A shank upright slides in an open channel and is locked by a screw. This part closes the channel at its mouth and keeps the upright in.

Datum: middle of the channel's lower edge, on its open face; y across, z up.

- Channel block: 31 mm wide up to z = 36. M3 threads at y = ±12, z = 6 and 30.
- Upright: 16 mm wide, 0.1 mm below the open face.
- A 5.5 mm screw head stands on the upright. With the upright drawn fully out, the head's lower side reaches z = 36 and must stop there.
- A 35 mm strap is wrapped tightly round block and cap.
- Load: the upright presses outward near the lower edge with 240 N, or 480 N if it carries the wearer alone.
- 23 a year, worn indoors.

A flat plate does all of this. It covers the block's full 31 × 36 mm, so its top edge lies just where the screw head must stop. The cap is therefore also the end stop of the length setting.

The plate is 3 mm aluminium 5052, cut by laser, tumbled and anodised. Countersunk screws end flush, and the corners have a 2 mm radius, because a strap lies over them.

The plate's holes are at y = ±11.5, not at the brief's ±12. The countersinks are 6.72 mm across, and at ±12 they would leave a rim of 0.14 mm at the plate's sides. Countersinking or tumbling breaks through so thin a rim and leaves a sharp nick under the strap. At ±11.5 the rim is 0.64 mm. The block's designer is asked to move its four threads in by the same 0.5 mm, to y = ±11.5, where they still clear the upright by 2 mm. This must be settled before the plate is made: it doesn't fit threads at ±12, as its 3.4 mm holes let an M3 screw shift by only 0.2 mm.

The hardest case is 480 N near the lower edge, spread over the upright's 16 mm between screws 23 mm apart. The bending moment is 480 × (23/4 − 16/8) = 1,800 Nmm. A strip 12 mm wide round those screws resists with 18 mm³: 100 MPa, a little over half of what this alloy yields at. The load lies up to 6 mm below the two lower screws, so the plate levers about its top edge, 30 mm above them. Together they take up to 480 × 36/30 = 576 N, or 288 N each, which is little for an M3 screw.

The part in FreeCAD (millimetres):

```python
"""Inner socket cap.

Drawn in its place on the leg, with z = 0 at the knee axis: the brief's datum is at x = 75.9, y = 0, z = -150, and the plate lies from there toward -x.
"""

import FreeCAD as App
import Part
from FreeCAD import Vector

MID_X = -6.5  # the plane half-way between the uprights
CLEAR = {2: 2.4, 3: 3.4, 4: 4.5, 5: 5.5, 6: 6.6}  # ISO 273 clearance holes
SINK = 2.24  # ISO 10642 head, in thread diameters
BAR_T, OUTER_BAR_W, INNER_BAR_W, BAR_PLAY = 8, 28, 16, 0.1
BAR_X = 86.5  # each upright's middle from MID_X, where it slides
MOUTH_Z, CAP_H, CAP_T, CAP_FLANGE = -150, 36, 3, 7.5
CAP_SCREW_Z = (MOUTH_Z + 6, MOUTH_Z + CAP_H - 6)
INNER = 1


def seat(at, way):
    """A place whose z points along way: where a screw's head bears, and the side that the head is on."""
    return App.Placement(at, App.Rotation(Vector(0, 0, 1), way))


def on_x(x, spots, way):
    return [seat(Vector(x, *spot), Vector(way, 0, 0)) for spot in spots]


def slab(x0, x1, y0, y1, z0, z1, radius):
    """A plate from x0 to x1, with rounded corners in y and z."""
    box = Part.makeBox(abs(x1 - x0), y1 - y0, z1 - z0, Vector(min(x0, x1), y0, z0))
    return box.makeFillet(radius, [e for e in box.Edges if e.BoundBox.XLength > abs(x1 - x0) / 2])


def sunk_holes(shape, seats, bore, head, depth, above=1):
    """Holes with a 90 degree countersink that is so far across at each seat."""
    corners = [(0, above), (0, -depth), (bore / 2, -depth), (bore / 2, (bore - head) / 2), (head / 2, 0), (head / 2, above), (0, above)]
    profile = Part.Face(Part.makePolygon([Vector(r, 0, z) for r, z in corners]))
    tool = profile.revolve(Vector(0, 0, 0), Vector(0, 0, 1), 360)
    for place in seats:
        shape = shape.cut(tool.transformed(place.toMatrix()))
    return shape


def countersinks(shape, seats, d, depth, above=1):
    """Clearance holes for countersunk screws of thread d, flush with each seat."""
    return sunk_holes(shape, seats, CLEAR[d], SINK * d, depth, above)


def side_x(side, distance):
    """x of what lies so far from the middle plane on the inner (1) or outer (-1) side."""
    return MID_X + side * distance


def bar_width(side):
    return INNER_BAR_W if side == INNER else OUTER_BAR_W


def cap_seats(side):
    """The cap's screws, far enough in to leave a rim of 0.64 beside their countersinks; the block's threads must move in from 12 to 11.5 to lie under them."""
    return on_x(side_x(side, BAR_X - BAR_T / 2 - BAR_PLAY - CAP_T), [(way * (bar_width(side) / 2 + 3.5), z) for way in (-1, 1) for z in CAP_SCREW_Z], -side)


side = INNER

face, half = side_x(side, BAR_X - BAR_T / 2 - BAR_PLAY), bar_width(side) / 2 + CAP_FLANGE
cap = slab(face, face - side * CAP_T, -half, half, MOUTH_Z, MOUTH_Z + CAP_H, 2)
cap = countersinks(cap, cap_seats(side), 3, CAP_T)

result = cap
Part.show(result)
```
